Insulation is needed between coil and steel in a 200 V servo motor's stator, and between coils of different phases. Two mirrored sides of each of twelve core segments get one piece each: 480,000 a year.

Sizes are from the motor's axis, along a tooth's centreline:

- The tooth's flank lies 2 mm off the centreline, from height 14.3 to 24.6 mm.
- The yoke's floor runs outward from the flank at height 24.6, to the seam with the next segment, 15 degrees round.
- The shoe at height 14.3 reaches 0.8 mm past the flank. The mouth between two shoes is 2 mm wide.
- Inside corners are R0.5. The core is 54.6 mm long, with 1 mm high plastic saddles on the tooth's ends.
- The coil is wound after the piece is in place, from height 14.65 to 24.2 mm, in wire of 0.68 mm over the enamel. Finished coils stand 0.48 mm apart.
- The winding reaches about 111 °C, and is potted in epoxy.

Two neighbouring coils leave 0.48 mm between them, and each brings its own film. I take polyester film of 0.19 mm: two layers use 0.38 mm and leave 0.05 on each side for fitting. Polyester stands the 111 °C.

The piece is cut flat on a steel-rule die and folded hot. It follows the yoke's floor, the tooth's flank and the shoe, with the slot's own R0.5 in its corners.

The lip on the shoe is 1.7 mm long. It runs 0.9 mm past the steel's tip and closes most of its half of the slot's mouth, so no turn can slip through to the bore. At the yoke end a 10 mm flap stays open during winding and is then folded over the coil, where it parts the phases. Along the seam it ends 15.5 mm from the axis, 0.4 mm short of the coil's edge at 15.1. There, and at the end turns beyond the film, the epoxy alone parts them: 0.48 mm at 10 kV/mm holds about 4.8 kV, ample for a 200 V motor.

The film is 55.6 mm long. It stands 0.5 mm out at each end and overlaps the saddles, which covers the steel's edge.

CAD program (CadQuery, mm):

```python
"""Slot liner, with its flap closed. The motor's axis is z, and the core runs from z = 0.
y runs along the seam between two segments, so the tooth's centreline leans 15 degrees from y toward +x."""

import math
import cadquery as cq

SLOTS = 12
STACK_L = 54.6
TOOTH_W, SHOE_Y, YOKE_Y, SLOT_MOUTH, SLOT_R = 4, 14.3, 24.6, 2, 0.5
LINER_T, LINER_PROUD, LINER_LIP, LINER_FLAP = 0.19, 0.5, 1.7, 10
HALF_SLOT = 180 / SLOTS


def slot_corners():
    """One side of the slot between two segments, from its floor at the seam to the shoe's tip."""
    sin, cos = math.sin(math.radians(HALF_SLOT)), math.cos(math.radians(HALF_SLOT))
    tip = (SHOE_Y * sin - SLOT_MOUTH / 2) / cos
    along_tooth = [(-TOOTH_W / 2, YOKE_Y), (-TOOTH_W / 2, SHOE_Y), (-tip, SHOE_Y)]
    return [cq.Vector(0, YOKE_Y / cos)] + [cq.Vector(x * cos + y * sin, y * cos - x * sin) for x, y in along_tooth]


def liner_corners():
    """Round one side of a coil: the flap that is folded over it after winding, the yoke, the tooth and the lip on the shoe."""
    *walls, tip = slot_corners()
    lip = walls[-1] + (tip - walls[-1]).normalized() * LINER_LIP
    return [walls[0] - cq.Vector(0, LINER_FLAP), *walls, lip]


def liner_side(depth):
    """Ends of the lines along the liner, at a depth from the slot's walls, with room for the rounded corners."""
    corners = liner_corners()
    directions = [(b - a).normalized() for a, b in zip(corners, corners[1:])]
    inward = [cq.Vector(d.y, -d.x) for d in directions]
    points = [corners[0] + inward[0] * depth]
    for corner, n1, n2 in zip(corners[1:-1], inward, inward[1:]):
        centre = corner + (n1 + n2) * (SLOT_R / (1 + n1.dot(n2)))
        points += [centre - n1 * (SLOT_R - depth), centre - n2 * (SLOT_R - depth)]
    return points + [corners[-1] + inward[-1] * depth]


def draw_side(sketch, points):
    """Lines joined by tangent arcs, from the first point to the last."""
    for arc_start, arc_end in zip(points[1:-1:2], points[2:-1:2]):
        sketch = sketch.lineTo(arc_start.x, arc_start.y).tangentArcPoint((arc_end.x, arc_end.y), relative=False)
    return sketch.lineTo(points[-1].x, points[-1].y)


def make_slot_liner():
    outer = liner_side(0)
    inner = liner_side(LINER_T)[::-1]
    liner = cq.Workplane("XY").workplane(offset=-LINER_PROUD).moveTo(outer[0].x, outer[0].y)
    liner = draw_side(liner, outer).lineTo(inner[0].x, inner[0].y)
    return draw_side(liner, inner).close().extrude(STACK_L + 2 * LINER_PROUD)


result = make_slot_liner()
```
